Torches and other tools bolt onto this part at the end of a robot arm, and they are changed often. The tool side follows ISO 9409-1-50-4-M6: four M6 on Ø50 from 45° on, a Ø31.5 H7 recess, a Ø63 h8 rim and a 6 mm pin hole on the bolt circle at 90°.

Measure back from the tool face. The sleeve that carries the part ends at 9 mm. It has a Ø79 H7 seat whose floor is at 16 mm, with six M3 threads, 7.5 mm deep, on Ø70.5 at 0, ±35° and opposite. A 4 mm dowel at 17.5° on that circle stands 5 mm out of the floor. Behind the floor, and open to it over Ø64, is a chamber with electronics, which must stay dry in water jets.

Load: 8 kg at the tool face and up to 54 N m about the axis. 400 a year.

Frequent tool changes wear the M6 threads first, so I take 7075-T6, the stronger of the common aluminium bar alloys. The part is round and is turned, then drilled, tapped and reamed.

A Ø78.96 disc, 7 mm thick, fills the sleeve's seat; a Ø63 boss rises 9 mm from it to the tool face. The recess is 6 mm deep, which leaves 10 mm of solid metal behind it. The M6 threads are 9 mm deep and their drill stops about 3 mm short of the back, so no tool hole leads into the chamber.

Six M3 screws sit in 6 mm pockets, 3.2 mm deep, just outside the boss, so no head stands above the disc. They reach 6.2 mm into the sleeve. The dowel's hole is 4.1 mm wide: it clocks the flange, while the disc's edge centres it. At 54 N m the screw circle carries 1.5 kN.

Water can pass the disc's edge, the six screw holes and the dowel's hole down to the seat's floor, where only 1.2 mm of land lies between the dowel's hole and the chamber. So the disc is bedded in liquid gasket all over that floor.

The part in build123d (millimetres):

```python
"""Tool flange. z runs along its axis toward the tool: the tool face, from which the brief measures back, is at z = 180, and the seat's floor at z = 164."""

import math
from functools import cache
from build123d import *

FLANGE_DISTANCE = 180  # z of the tool face, counted from an axis in the robot's wrist
PITCH = {2: 0.4, 3: 0.5, 4: 0.7, 5: 0.8, 6: 1, 8: 1.25, 12: 1}
CLEAR = {2: 2.4, 3: 3.4, 4: 4.5, 5: 5.5, 6: 6.6, 8: 9}
DOWEL_D = 4
LEAD_IN = 0.5
SLIP = 0.04
SLEEVE_END = 171
FLANGE_DISC = 79
FLANGE_THICK = 7
FLANGE_PCD = 70.5
FLANGE_SPREAD = 35
TOOL_RIM, TOOL_RECESS, TOOL_RECESS_DEPTH, TOOL_PCD, TOOL_SCREW, TOOL_PIN = 63, 31.5, 6, 50, 6, 6  # ISO 9409-1-50-4-M6


def ring_of(pcd, count, start=0):
    """Points of a bolt circle."""
    return [(pcd / 2 * math.cos(a := math.radians(start + 360 * k / count)), pcd / 2 * math.sin(a)) for k in range(count)]


def turned(*steps):
    """A round body about z, through points (diameter, z) of its section."""
    with BuildPart() as part:
        with BuildSketch(Plane.XZ):
            Polygon(*[(d / 2, z) for d, z in steps], align=None)
        revolve(axis=Axis.Z)
    return part.part


def blind_thread(m, depth, top, point):
    """A tapped hole down from a level, with the drill's way three pitches deeper."""
    core, end = m - PITCH[m], top - depth - 3 * PITCH[m]
    return Pos(*point) * turned((0, top + 1), (m, top + 1), (m, top - depth), (core, top - depth), (core, end), (0, end - 0.18 * core))


FLANGE_SEAT = SLEEVE_END - FLANGE_THICK


def flange_screws():
    return [point for start in (-FLANGE_SPREAD, 0, FLANGE_SPREAD) for point in ring_of(FLANGE_PCD, 2, start)]


def flange_dowel():
    return ring_of(FLANGE_PCD, 1, FLANGE_SPREAD / 2)


def flange_outline():
    c = LEAD_IN
    return [(TOOL_RIM - 2, FLANGE_DISTANCE), (TOOL_RIM, FLANGE_DISTANCE - 1), (TOOL_RIM, SLEEVE_END), (FLANGE_DISC - SLIP, SLEEVE_END), (FLANGE_DISC - SLIP, FLANGE_SEAT + c), (FLANGE_DISC - SLIP - 2 * c, FLANGE_SEAT)]


def flange_recess():
    return [(TOOL_RECESS + 2 * LEAD_IN, FLANGE_DISTANCE), (TOOL_RECESS, FLANGE_DISTANCE - LEAD_IN), (TOOL_RECESS, FLANGE_DISTANCE - TOOL_RECESS_DEPTH), (0, FLANGE_DISTANCE - TOOL_RECESS_DEPTH)]


FLANGE_POCKET, FLANGE_SINK, TOOL_THREAD, TOOL_PIN_DEPTH = 6, 3.2, 9, 7


@cache
def make_tool_flange():
    with BuildPart() as flange:
        add(turned(*flange_outline(), (0, FLANGE_SEAT), *flange_recess()[::-1]))
        with Locations((0, 0, SLEEVE_END)):
            with Locations(*flange_screws()):
                CounterBoreHole(CLEAR[3] / 2, FLANGE_POCKET / 2, FLANGE_SINK, FLANGE_THICK)
            with Locations(*flange_dowel()):
                Hole(DOWEL_D / 2 + 0.05, FLANGE_THICK)
        add([blind_thread(TOOL_SCREW, TOOL_THREAD, FLANGE_DISTANCE, point) for point in ring_of(TOOL_PCD, 4, 45)], mode=Mode.SUBTRACT)
        with Locations((0, TOOL_PCD / 2, FLANGE_DISTANCE)):
            Hole(TOOL_PIN / 2, TOOL_PIN_DEPTH)
    return flange.part


result = make_tool_flange()
```
